Two cross members, front and rear, tie the corner posts of a spray drone's frame. One design must serve both places. Datum: mid-length, mid-height, on the face toward the posts; x along the member.

1. Posts: M8 screws at x = ±130 and ±154, z = ±25.
2. At the front, an electronics deck hangs on the same face: M5 screws at x = ±105, z = −12 and 24. Count on 6 kg, 120 mm out.
3. A rubber curtain is held on the opposite face, 20 mm away: M5 screws at x = ±28 and ±142, z = 29.
4. Rotor lift bends the member in its upright plane with up to 485 N m. Yawing also twists the frame.
5. It works outdoors in chemical mist.

Make 1,000 a year.

Upright bending asks for height and twist asks for a closed section, so the beam is a hollow extrusion, 80 mm high and 20 mm deep, in 6061-T6. It is sawn to 330 mm, which carries it 11 mm past the outer post screws.

At mid-span the bending stress is 485 N m / 14.1 cm³ = 34 MPa. At the post screws the moment is just as high, for only the deck's small weight hangs between them, and the holes weaken the section: 485 N m / 11.2 cm³ = 43 MPa. That is still far below the 240 MPa at which 6061-T6 yields.

The wall against the posts is 6 mm thick, as are roof and floor; the far wall is 3 mm. Post and deck screws clamp only the thick wall. Their heads go in through holes of 14 and 9.5 mm in the far wall, so tightening can't crush the hollow. The curtain weighs little, and its M5 threads sit directly in the 3 mm wall. Both beams get every hole, which keeps them one part.

CAD program (CadQuery, mm):

```python
"""Beam."""

import cadquery as cq

CLEAR = {3: 3.4, 4: 4.5, 5: 5.5, 6: 6.6, 8: 9.0}  # ISO 273
RAIL_H, RAIL_W, RAIL_WALL, RAIL_ROOF = 80, 20, 3, 6
LAP_WALL, RAIL_FLOOR = 6, 6  # the wall that is screwed to the posts, and the floor: with the roof they pass the frame's twist into the screws
LAP_HOLE, KEY_HOLES = 8.2, {5: 9.5, 6: 11, 8: 14}  # a screw's head passes the far wall, and clamps the near one
BEAM_HALF = 165
BEAM_BOLTS = [(x, z) for x in (130, 154) for z in (-25, 25)]
DECK_BOLTS, GRIP_BOLTS = [(x, z) for x in (-105, 105) for z in (-12, 24)], [(x, 29) for x in (-142, -28, 28, 142)]


def near_holes(points, d):
    """Holes in the wall that lies on the posts."""
    return cq.Workplane("XZ").pushPoints(points).circle(d / 2).extrude(-LAP_WALL)


def far_holes(points, d):
    """Holes in the wall away from the posts."""
    return cq.Workplane("XZ", origin=(0, RAIL_W, 0)).pushPoints(points).circle(d / 2).extrude(RAIL_WALL)


BEAM_HOLES = [(side * x, z) for side in (1, -1) for x, z in BEAM_BOLTS]

# Closed, so that it bears the frame's twist.
cavity = (
    cq.Workplane("XY", origin=(0, LAP_WALL, (RAIL_FLOOR - RAIL_ROOF) / 2))
    .box(2 * BEAM_HALF, RAIL_W - LAP_WALL - RAIL_WALL, RAIL_H - RAIL_FLOOR - RAIL_ROOF, centered=(True, False, True))
    .edges("|X")
    .fillet(1.5)
)

beam = (
    cq.Workplane("XY")
    .box(2 * BEAM_HALF, RAIL_W, RAIL_H, centered=(True, False, True))
    .edges("|X")
    .fillet(0.5)
    .cut(cavity)
    .cut(near_holes(BEAM_HOLES, LAP_HOLE))
    .cut(far_holes(BEAM_HOLES, KEY_HOLES[8]))
    .cut(near_holes(DECK_BOLTS, CLEAR[5]))
    .cut(far_holes(DECK_BOLTS, KEY_HOLES[5]))
    .cut(far_holes(GRIP_BOLTS, 5))
)

result = beam
```
